- Folding arm of a toy quadcopter, with one geared rotor. Two per craft, 600,000 a year.
- Datum: x along the arm from the pivot, y=0 through the rotor axis, z=0 the underside.
- Pivot: 5 mm post at (0, 5.3), in a hull slot free from z=3.3 to 11.5, whose ends stop the arm open and folded. A rubber ring round the post fills z=3.3 to 4.5.
- Open detent: upright spring leaf, inner face 5.65 mm from the pivot, edge at 210° from +x, top z=11.1; its top can yield 0.5 mm.
- Rotor at x=76.3: bush 3 mm across, top z=14.75; gear 17.4 mm across below it, z=2.5 to 10.75.
- Motor: 8 x 16 mm can along x, axis z=7.3, front face x=66.2; runs warm.
- Two 0.8 mm leads, plugs already on, leave at the pivot.
- A separate cover closes it from below. A propeller guard can be fitted round the rotor.
- Lift 0.4 N; crashes load it far more.
- No slides in the mould.

Motor, gear and leads all go in from below, so the arm is an ABS trough open downward, 11.6 mm wide and 13 deep with 1 mm walls, moulded straight up and down.

Lift bends it by only 0.4 N x 76 mm = 30 N·mm. Crashes are what count, and they meet the low root, 7.7 mm high. There the walls grow to 1.7 mm as far as x=18, with webs to the pivot's sleeve.

A lug on the root has a 30° flank and bites 0.4 mm behind the leaf; a flat below it lets the steel reach it without a slide. The leads are laid sideways into an open slit, 2.6 mm wide narrowing to 1.7, since their plugs wouldn't pass a hole.

Three ribs cradle the motor with 0.05 mm play, under six vents. The bush's seat is 0.04 mm tight. Five bosses take the cover's screws.

CAD program (build123d, mm):

```python
"""Arm A."""

import functools
import math
from build123d import *

WALL = 1.0
RIB = 1.2
DRAFT = 1.0
FINE_DRAFT = 0.6
SEAM = 0.1
PILOT_D = 1.1
BOSS_D = 3.1
POST_D = 5.0
POST_PLAY = 0.2
O_RING_SQUEEZED = 1.2
DETENT_ANGLE, DETENT_R, DETENT_BITE, DETENT_FLANK, LUG_HIGH = 210, 5.65, 0.4, 30, 1.5
REACH = 76.3
CRANK = 5.3
ARM_HALF = 5.8
ARM_DEEP = 13
NECK_HALF = 4.2
NECK_WALL, NECK_END = 1.7, 18
ROOT_R = 5.5
ROOT_LOW, ROOT_HIGH = 3.5, 11.2
STEP_SKEW = 27
LOW_STEP, HIGH_STEP = (20.8, 24.8), (19.6, 22.2)
SLEEVE_R = 3.6
POD_R = 10.1
POD_NOSE, POD_LEDGE = 13.7, 7.7
DISC_R, DISC_TOP = 8.6, 14
TOP_VENTS = [(REACH - 23.5 + 5.3 * k, 2.4 * s) for k in range(3) for s in (1, -1)]
ROOT_SCREW, MID_SCREW, TIP_SCREW = (13.3, -0.4), (43.3, 0), (REACH + 10.8, 0)
EARS = [(REACH - 10.3, 6.5 * s) for s in (1, -1)]
EAR_R, EAR_HIGH = 2.25, 3.2
PAD_HIGH = 2.2
MOTOR_D = 8
MOTOR_LONG = 16
MOTOR_Z = 7.3
MOTOR_FRONT = REACH - 10.1
MOTOR_BACK = MOTOR_FRONT - MOTOR_LONG
MOTOR_PLAY, MOTOR_END_PLAY = 0.05, 0.3
CRADLES = [(MOTOR_BACK - MOTOR_END_PLAY - RIB, MOTOR_BACK + 1), (REACH - 16.7, REACH - 16.7 + RIB), (MOTOR_FRONT - 1, MOTOR_FRONT + RIB)]
PRESS = 0.04
BUSH_D = 3
UPPER_BUSH_LONG = 4
FLANGE_HIGH = 0.5
STEM_Z = 14.8
END_FLOAT = 0.05
BUSH_PROUD = 0.1
UPPER_BUSH_TOP = STEM_Z - END_FLOAT
UPPER_BUSH_Z = UPPER_BUSH_TOP - UPPER_BUSH_LONG + FLANGE_HIGH
LEAD_SLOT_ANGLE = 135


def tan(degrees):
    return math.tan(math.radians(degrees))


def polar(radius, degrees):
    return radius * math.cos(math.radians(degrees)), radius * math.sin(math.radians(degrees))


def oblong(x0, x1, y0, y1, radius=0):
    return [(x0, y0, radius), (x1, y0, radius), (x1, y1, radius), (x0, y1, radius)]


def outline(corners, z, grow=0):
    """Lines and arcs at height z round anticlockwise corners (x, y[, radius]), moved outward by grow."""
    spots, turns = [Vector(c[0], c[1], z) for c in corners], []
    for k, corner in enumerate(corners):
        a, b = (spots[k] - spots[k - 1]).normalized(), (spots[(k + 1) % len(spots)] - spots[k]).normalized()
        turn = math.atan2(a.cross(b).Z, a.dot(b))
        tip = spots[k] + Vector(a.Y + b.Y, -a.X - b.X) * (grow / (1 + a.dot(b)))
        radius = max(corner[2] + (grow if turn > 0 else -grow), 0.2) if len(corner) > 2 and corner[2] else 0
        leg = radius * abs(math.tan(turn / 2))
        turns.append((tip - a * leg, a, tip + b * leg))
    edges = []
    for (start, way, end), (following, _, _) in zip(turns, turns[1:] + turns[:1]):
        if (end - start).length > 1e-5:
            edges.append(Edge.make_tangent_arc(start, way, end))
        if (following - end).length > 1e-5:
            edges.append(Edge.make_line(end, following))
    return edges


def slab(corners, z0, z1, grow=0, draft=DRAFT):
    """An outline drawn from z0 to z1, narrowing toward z1 by its draft."""
    face, rise = Face(Wire(outline(corners, 0, grow))), Vector(0, 0, abs(z1 - z0))
    solid = Solid.extrude_taper(face, rise, draft) if draft else Solid.extrude(face, rise)
    return Pos(0, 0, z0) * (solid if z1 > z0 else solid.mirror(Plane.XY))


def peg(at, diameter, z0, z1, draft=FINE_DRAFT):
    """A round boss or hole from z0 to z1, narrowing toward z1 by its draft."""
    plane, r, high = Plane((*at, z0), z_dir=(0, 0, z1 - z0)), diameter / 2, abs(z1 - z0)
    return Solid.make_cone(r, r - high * tan(draft), high, plane) if draft else Solid.make_cylinder(r, high, plane)


def pilot(at, z0, z1):
    """The cored hole for a thread-forming screw that enters at z0."""
    return peg(at, PILOT_D + 0.03, z0, z1)


def block(x0, x1, y0, y1, z0, z1):
    return Solid.make_box(x1 - x0, y1 - y0, z1 - z0, Plane((x0, y0, z0)))


def prism(points, way):
    return Solid.extrude(Face(Wire.make_polygon(points)), Vector(way))


def across(profile, x0=-60, x1=60):
    """A profile (y, z) drawn along x."""
    return prism([(x0, y, z) for y, z in profile], (x1 - x0, 0, 0))


def rod(start, way, diameter, long):
    return Solid.make_cylinder(diameter / 2, long, Plane(start, z_dir=way))


def common(a, b):
    return (a & b).solids()[0]


def arm_plan(end=REACH - 6):
    """The beam with its cranked root; the pivot lies at (0, CRANK)."""
    corner = ROOT_R * math.sqrt(2)
    return [(CRANK + ARM_HALF - corner, -ARM_HALF, 4), (end, -ARM_HALF), (end, ARM_HALF), (27, ARM_HALF, 20),
            (CRANK + corner - NECK_HALF, NECK_HALF, 6), (0, CRANK + corner, ROOT_R), (-corner, CRANK, ROOT_R)]


POD_NOSE_PLAN = [(REACH + 3, -9.5), (REACH + POD_NOSE, -4.5, 6.6), (REACH + POD_NOSE, 4.5, 6.6), (REACH + 3, 9.5)]


def arm_step(step, inner_z, outer_z, far_z):
    """All that lies on one side of a face with a skewed step."""
    side = [(-30, inner_z), (step[0], inner_z), (step[1], outer_z), (120, outer_z), (120, far_z), (-30, far_z)]
    return prism([(x - 30 * tan(STEP_SKEW), -30, z) for x, z in side], (60 * tan(STEP_SKEW), 60, 0))


def under_arm(lift=0):
    return arm_step([x + 0.6 * lift for x in LOW_STEP], ROOT_LOW + lift, lift, -50)


def over_arm(drop=0):
    return arm_step([x + 0.4 * drop for x in HIGH_STEP], ROOT_HIGH - drop, ARM_DEEP - drop, 50)


def arm_body(wall=0):
    """The arm's outside, or with a wall the room in it, open downward."""
    low, grow = -2 * wall, 2 * wall * tan(FINE_DRAFT) - wall
    beam = slab(arm_plan(), low, ARM_DEEP + 1, grow, FINE_DRAFT)
    pod = peg((REACH, 0), 2 * (POD_R + grow), low, ARM_DEEP + 1)
    nose = slab([(REACH + 3 - wall, -9.5 - 0.45 * wall), *POD_NOSE_PLAN[1:3], (REACH + 3 - wall, 9.5 + 0.45 * wall)], low, POD_LEDGE - wall, grow, FINE_DRAFT)
    return beam.fuse(pod, nose).cut(over_arm(wall))


def lead_slot():
    """The slit behind the pivot into which the motor's leads are laid, with their plug on"""
    wedge = [(-1.3, ROOT_LOW), (1.3, ROOT_LOW), (0.85, ROOT_HIGH), (-0.85, ROOT_HIGH)]
    slit = common(across(wedge, SLEEVE_R + 0.03, ROOT_R + 2), peg((0, 0), 2 * ROOT_R + 2, ROOT_LOW, ROOT_HIGH, 4))
    return Pos(0, CRANK) * Rot(0, 0, LEAD_SLOT_ANGLE) * slit


def round_pivot(reach, z0, z1):
    """The end of the root, as far as reach along the crank."""
    return Pos(0, CRANK) * Rot(0, 0, -45) * slab(oblong(-9, reach, -9, 9), z0, z1)


def neck_walls():
    """Thicker walls and roof, and webs from the sleeve and the screw boss, which take the force of the stops."""
    low, stock = ROOT_LOW + WALL + SEAM, arm_body(WALL / 2)
    hollow = [block(-10, 120, -20, 20, -5, low), slab(arm_plan(), ROOT_LOW, ARM_DEEP, -NECK_WALL, FINE_DRAFT),
              slab(oblong(NECK_END, 120, -20, 20), ROOT_LOW, ARM_DEEP), round_pivot(SLEEVE_R, ROOT_LOW, ARM_DEEP)]
    web = lambda at, turn, start, z: Pos(*at) * Rot(0, 0, turn) * slab(oblong(start, 14, -RIB / 2, RIB / 2), ROOT_HIGH, z, 0.05, FINE_DRAFT)
    webs = [*(web((0, CRANK), turn, SLEEVE_R - 0.4, low + 0.3) for turn in (-63, -135)), web(ROOT_SCREW, -90, 1, ROOT_LOW + PAD_HIGH + 0.3)]
    roof = block(-10, ROOT_SCREW[0] + 2, -20, 20, ROOT_HIGH - NECK_WALL, ROOT_HIGH)
    return [*stock.cut(*hollow).solids(), *(common(s, stock) for s in (roof, *webs))]


def pivot_bore():
    return peg((0, CRANK), POST_D + POST_PLAY, ROOT_LOW, ROOT_HIGH)


DETENT_AT = Pos(0, CRANK) * Rot(0, 0, DETENT_ANGLE)


def detent_lug():
    """The lug at the top of the root; its flank lies against the leaf's edge when the arm is open"""
    crest, flank = DETENT_R + DETENT_BITE, lambda r: (r, (DETENT_R - r) / tan(DETENT_FLANK) - 0.05)
    plan = [(ROOT_R - 0.9, -2), (crest - 0.08, -1.1), flank(crest), flank(ROOT_R - 0.5)]
    return DETENT_AT * slab(plan, ROOT_HIGH - LUG_HIGH, ROOT_HIGH, draft=FINE_DRAFT)


def lug_relief():
    """The flat under the lug, along which the core reaches it"""
    plan = [(ROOT_R - 0.7, -2.3), (ROOT_R + 2, -2.3), (ROOT_R + 2, 0.7), (ROOT_R - 0.25, 0.7), (ROOT_R - 0.25, -0.9)]
    return DETENT_AT * slab(plan, ROOT_LOW, ROOT_HIGH - LUG_HIGH, draft=FINE_DRAFT)


def guard_slot():
    return slab(oblong(REACH + POD_NOSE - 0.75, REACH + 16, -2.2, 2.2), POD_LEDGE + 0.1, 3.5)


def ear_notches():
    """The room for the cover's two ears, and the pilot holes above them."""
    return [s for at in EARS for s in (peg(at, 2 * EAR_R + 0.2, 0, EAR_HIGH, 3), pilot(at, EAR_HIGH, EAR_HIGH + 4))]


def motor_ribs(places, z0, z1, half):
    """Ribs with the seat of the 8 x 16 motor can; those that reach past its ends also stop it."""
    seat = rod((MOTOR_FRONT, 0, MOTOR_Z), (-1, 0, 0), MOTOR_D + MOTOR_PLAY, MOTOR_LONG + MOTOR_END_PLAY).fuse(rod((40, 0, MOTOR_Z), (1, 0, 0), 5, 40))
    return [slab(oblong(*ends, -half, half), z0, z1, 0.03, FINE_DRAFT).cut(seat) for ends in places]


@functools.cache
def make_arm_a():
    roof, root_roof, rotor, sleeve_end = ARM_DEEP - WALL, ROOT_HIGH - WALL, (REACH, 0), ROOT_LOW - 0.25 + O_RING_SQUEEZED
    with BuildPart() as arm:
        add(arm_body())
        # Collar at the pod, raised disc, guard lugs and the bosses of the two ears
        add(slab(oblong(REACH - 9.3, REACH - 5, -7.3, 7.3, 1), 0, ARM_DEEP, draft=FINE_DRAFT))
        add(peg(rotor, 2 * DISC_R, ARM_DEEP, DISC_TOP, 10))
        add(peg(rotor, 2 * DISC_R - 2.6, DISC_TOP, DISC_TOP - 0.3, 10), mode=Mode.SUBTRACT)
        add(peg(rotor, 6, DISC_TOP - 0.3, UPPER_BUSH_TOP - BUSH_PROUD, 10))
        add([Pos(*rotor) * peg(polar(POD_R - 0.6, a), 3.1, POD_LEDGE - 0.5, POD_LEDGE + 3.3, 2) for a in (-34, 34)])
        add([peg(at, BOSS_D + 0.2, EAR_HIGH, 9.3) for at in EARS])
        add([under_arm(), arm_body(WALL), peg(rotor, 2 * DISC_R - 2, roof, DISC_TOP - 1.3, 10)], mode=Mode.SUBTRACT)
        # Pivot sleeve, screw bosses and bearing boss
        add([peg((0, CRANK), 2 * SLEEVE_R, root_roof, sleeve_end),
             peg(ROOT_SCREW, BOSS_D + 0.2, root_roof, ROOT_LOW + PAD_HIGH), peg(MID_SCREW, BOSS_D + 0.2, roof, PAD_HIGH),
             slab(oblong(TIP_SCREW[0] - 1.6, REACH + POD_NOSE - 0.5, -1.6, 1.6, 0.8), POD_LEDGE - 0.5, PAD_HIGH),
             peg(rotor, BUSH_D + 2, DISC_TOP - 1, UPPER_BUSH_Z)])
        # Stiffening of the neck, and the cradle and end stops of the motor
        add([*neck_walls(), *motor_ribs(CRADLES, roof + 0.2, MOTOR_Z + 0.1, ARM_HALF - 0.5)])
        # Detent lug; the sleeve's end is dished, so that it keeps the friction ring on the post
        add(detent_lug())
        add([lug_relief(), peg((0, CRANK), 2 * SLEEVE_R - 0.3, sleeve_end, sleeve_end + 0.12, 82)], mode=Mode.SUBTRACT)
        # Pivot bore, slit for the leads, bush seat, oil hole and the slot for a propeller guard
        add([pivot_bore(), lead_slot(),
             peg(rotor, BUSH_D - PRESS, UPPER_BUSH_Z, UPPER_BUSH_TOP, 0), peg(rotor, BUSH_D + 0.4, UPPER_BUSH_Z, UPPER_BUSH_Z + 0.3, 45),
             peg((REACH - 6, 0), 1.2, roof, STEM_Z, 0), guard_slot()], mode=Mode.SUBTRACT)
        add([*ear_notches(), pilot(ROOT_SCREW, ROOT_LOW + PAD_HIGH, root_roof + 0.1), pilot(MID_SCREW, PAD_HIGH, roof - 3),
             pilot(TIP_SCREW, PAD_HIGH, POD_LEDGE - 0.9)], mode=Mode.SUBTRACT)
        with BuildSketch(Plane.XY.offset(ARM_DEEP)):
            with Locations(TOP_VENTS):
                Ellipse(1.5, 1.15)
        extrude(amount=-WALL, mode=Mode.SUBTRACT)
    return arm.part


result = make_arm_a()
```
